An adhesive spreader is carried between two feet at the ends of a lifting beam. This part is the foot. It should fit either end when turned half round.

Measure along from its middle, out from the beam's end face, and up from the floor.

- The end face is flat from 66 to 117 mm up, with M6 threads 59 mm to each side at 101 mm.
- The spreader slides on a steel strip 114 x 22 x 2 mm, held by M4 screws at -45, 0 and 45 mm along and 36 mm up. At one end of the beam the strip's seat is 0 mm out, at the other 127 mm out.
- At one end a bar of 8 x 45 mm and a 14 mm rod stand upright on the foot, 12 mm up. M4 threads in their feet are at (21, 74), (21, 100) and (35, 56) mm along and out.
- Nothing may be lower than 5 mm.
- Load: 490 N at the outer edge.
- Wet adhesive; 240 a year.

The foot has one section all along, two upright seats 127 mm apart and a flange to hang from. That is an extrusion: 6063-T6, sawn to 146 mm. After milling it is painted all over, the hollow too, because adhesive with cement in it is alkaline and attacks bare aluminium.

The section is a hollow toe with 6 mm walls and a sloping roof, which runs into an upright flange reaching 112 mm. Its underside is at 6 mm. The toe's box section is stiff. The roof falls only 15°, so adhesive stays on it until it is rinsed off.

At the outer edge 490 N makes 62 N m. The flange takes it between the screws and the lower edge of the beam's face, 35 mm apart, so each M6 pulls 0.9 kN. Above the roof the flange bends with 0.9 kN × 15 mm at each screw. From the 10 mm head the pull spreads at 45° to 20 mm on one side, and to the foot's end, 14 mm away, on the other. These 34 mm of flange have 204 mm³, which makes about 65 MPa; 6063-T6 yields at 170 MPa.

A milled window in the roof lets the bar and rod stand on the floor of the toe, held by countersunk screws from below. It also lets adhesive in, which can be washed out through the open ends. Every foot has these holes and strip threads on both faces, so one part serves both ends.

The model, in CadQuery:

```python
"""Shoe."""

import cadquery as cq

CLEAR = {3: 3.4, 4: 4.5, 5: 5.5, 6: 6.6, 8: 9, 10: 11, 12: 13.5}  # ISO 273, medium
BEAM_HALF = 200
BEAM_END = 8
SHOE_X, SHOE, SHOE_SCREWS = -609, (146, 127, 6), [(-59, 101), (59, 101)]  # length, reach, wall
STRIP_SCREWS = [(x, 36) for x in (-45, 0, 45)]
MAST_X = -588
MAST_Y = 295
ROD_AT = (-574, 264)


def shoe_section():
    """x runs outward from the beam's end and y up: the outline, and the hollow in it."""
    _, reach, wall = SHOE
    return ([(0, 6), (reach, 6), (reach, 53), (wall, 86), (wall, 112), (0, 112)],
            [(wall, 6 + wall), (reach - wall, 6 + wall), (reach - wall, 49), (wall, 80)])


def mast_screws():
    return [(MAST_X, MAST_Y - 13), (MAST_X, MAST_Y + 13), ROD_AT]


length, reach, wall = SHOE
section, hollow_section = shoe_section()

hollow = (
    cq.Workplane("YZ", origin=(-length / 2, 0, 0))
    .polyline(hollow_section).close()
    .extrude(length)
    .edges("|X").fillet(2)
)
window = (
    cq.Workplane("XY", origin=(0, 78, 42))
    .rect(92, 72)
    .extrude(58)
    .edges("|Z").fillet(7)
)

shoe = (
    cq.Workplane("YZ", origin=(-length / 2, 0, 0))
    .polyline(section).close()
    .extrude(length)
    .edges("|X and (not (<Y or >Z))").fillet(2)
    .edges("|X and (<Y or >Z)").fillet(1)
    .cut(hollow)
    .cut(window)
)

# screws through the upright wall, and the strip's through both walls
shoe = (
    shoe.copyWorkplane(cq.Workplane("XZ"))
    .pushPoints(SHOE_SCREWS).hole(CLEAR[6], wall)
    .copyWorkplane(cq.Workplane("XZ"))
    .pushPoints(STRIP_SCREWS).hole(4)
)

# countersunk from below; this plane looks down, so its y runs along -Y
underside = cq.Workplane(cq.Plane(origin=(0, 0, 6), xDir=(1, 0, 0), normal=(0, 0, -1)))
shoe = (
    shoe.copyWorkplane(underside)
    .pushPoints([(x - SHOE_X, -(y - BEAM_HALF - BEAM_END)) for x, y in mast_screws()])
    .cskHole(CLEAR[4], 2 * 1.12 * 4, 90, wall)
)

result = shoe
```
